This is the body's half of a plug-in drone arm; 1,800 a year. Depths run inward from its mouth, on the arm's axis.

The arm's spigot is 40 mm (f7) and goes 49 mm deep, but is 41 mm over its outer 10 mm. A 47 mm flange stops on the mouth. An O-ring at depth 15.5 stands out to 40.6 mm, and a 3 mm dowel at 7.5 sticks out sideways to set the angle. A hand collar, M52 × 1.5 with 7.5 mm of thread, pulls the flange home; its plain skirt, bore 52.6, reaches depth 15. It must not shake loose.

The plastic body offers seats of radius 24.95 at depths 16–21, 34–38 and 50–54, and four M2.5 screws at depth 36, at 60°, 120°, 240° and 300° from the dowel. An electrical insert, 27.9 mm in diameter with a 39 mm flange, sits at depth 53, located by a 2 mm peg at radius 17 in line with the dowel.

Worst load: 70 N across the arm, 415 mm out. Salt spray.

The load is 70 × 0.415 = 29 N m, on a fit that is plugged and unplugged for years. I turn the socket from 6061-T6 and anodise it against wear and salt.

Three lands of radius 24.8 leave 0.15 mm for glue in the body's seats. Between them the outside drops to radius 20.9. That leaves a 0.9 mm wall, where 29 N m would still cause only 25 MPa. The middle land is thick enough to tap for the four screws.

The dowel's slot is open at the mouth and ends at depth 10. Down to 11 mm the bore is 41 mm, so the O-ring at 40.6 passes the slot's edges without touching them, then seals in the 40 mm bore. Behind the thread a groove takes a 2 mm O-ring that rubs in the collar's skirt and holds it by friction. A 2 mm floor with a 28 mm hole and a peg hole seats the insert.

CAD program (CadQuery, mm):

```python
"""Arm socket."""

import cadquery as cq

BORE_R = 20
LAND_R = 24.8
THREAD_R = 26
SOCKET_DEPTH = 53
SOCKET_LENGTH = 55
SOCKET_THREAD = 7.8
SOCKET_RELIEF, SOCKET_SHOULDER = 2.5, -15.2
STEP, STEP_DEPTH = 0.5, 11  # the bore is wider along the key slot, so that the seal passes the slot's edges untouched
STUB_SCREW_AT = -36
STUB_SCREW_ANGLES = (60, 120, 240, 300)
LANDS = [(-SOCKET_LENGTH, 6 - SOCKET_LENGTH), (STUB_SCREW_AT - 3, STUB_SCREW_AT + 3), (-22, SOCKET_SHOULDER)]
KEY_AT = -7.5
KEY_SLOT = 3.1
WAIST_R = 20.9
PEG = 2
PEG_AT = 17
LOCK_GROOVE = (24.65, -14.15, -11.5)  # its O-ring rubs in the collar's skirt and keeps it from shaking loose
SOCKET_OUT = [(LAND_R - 0.5, -SOCKET_LENGTH), (LAND_R, 0.5 - SOCKET_LENGTH), (LAND_R, SOCKET_SHOULDER), (THREAD_R, SOCKET_SHOULDER), (THREAD_R, -1.2), (LAND_R, 0)]
SOCKET_IN = [(BORE_R + STEP + 0.6, 0), (BORE_R + STEP, -1.5), (BORE_R + STEP, -STEP_DEPTH), (BORE_R, -STEP_DEPTH - 1.5), (BORE_R, -SOCKET_DEPTH), (14, -SOCKET_DEPTH), (14, -SOCKET_LENGTH)]


def turned(points):
    """A round piece from the closed polygon of its half section."""
    return cq.Workplane("XZ").polyline(points).close().revolve(360, (0, 0, 0), (0, 1, 0))


def ring(inner, outer, z0, z1):
    return turned([(inner, z0), (outer, z0), (outer, z1), (inner, z1)])


result = turned(SOCKET_OUT + SOCKET_IN)
for (_, start), (end, _) in zip(LANDS, LANDS[1:]):
    result = result.cut(ring(WAIST_R, THREAD_R, start, end))
result = result.cut(ring(LOCK_GROOVE[0], THREAD_R, *LOCK_GROOVE[1:]))
result = result.cut(ring(LAND_R, THREAD_R, -SOCKET_THREAD - SOCKET_RELIEF, -SOCKET_THREAD))

peg_hole = (
    cq.Workplane("XY", origin=(PEG_AT, 0, -SOCKET_DEPTH))
    .circle(PEG / 2 + 0.05)
    .extrude(SOCKET_DEPTH - SOCKET_LENGTH)
)
result = result.cut(peg_hole)

stub_screw = cq.Workplane("YZ", origin=(0, 0, STUB_SCREW_AT)).circle(1.25).extrude(THREAD_R + 1)
for angle in STUB_SCREW_ANGLES:
    result = result.cut(stub_screw.rotate((0, 0, 0), (0, 0, 1), angle))

key_slot = (
    cq.Workplane("YZ")
    .slot2D(2 * (1 - KEY_AT) + KEY_SLOT, KEY_SLOT, 90)
    .extrude(THREAD_R + 1)
)
result = result.cut(key_slot)
```
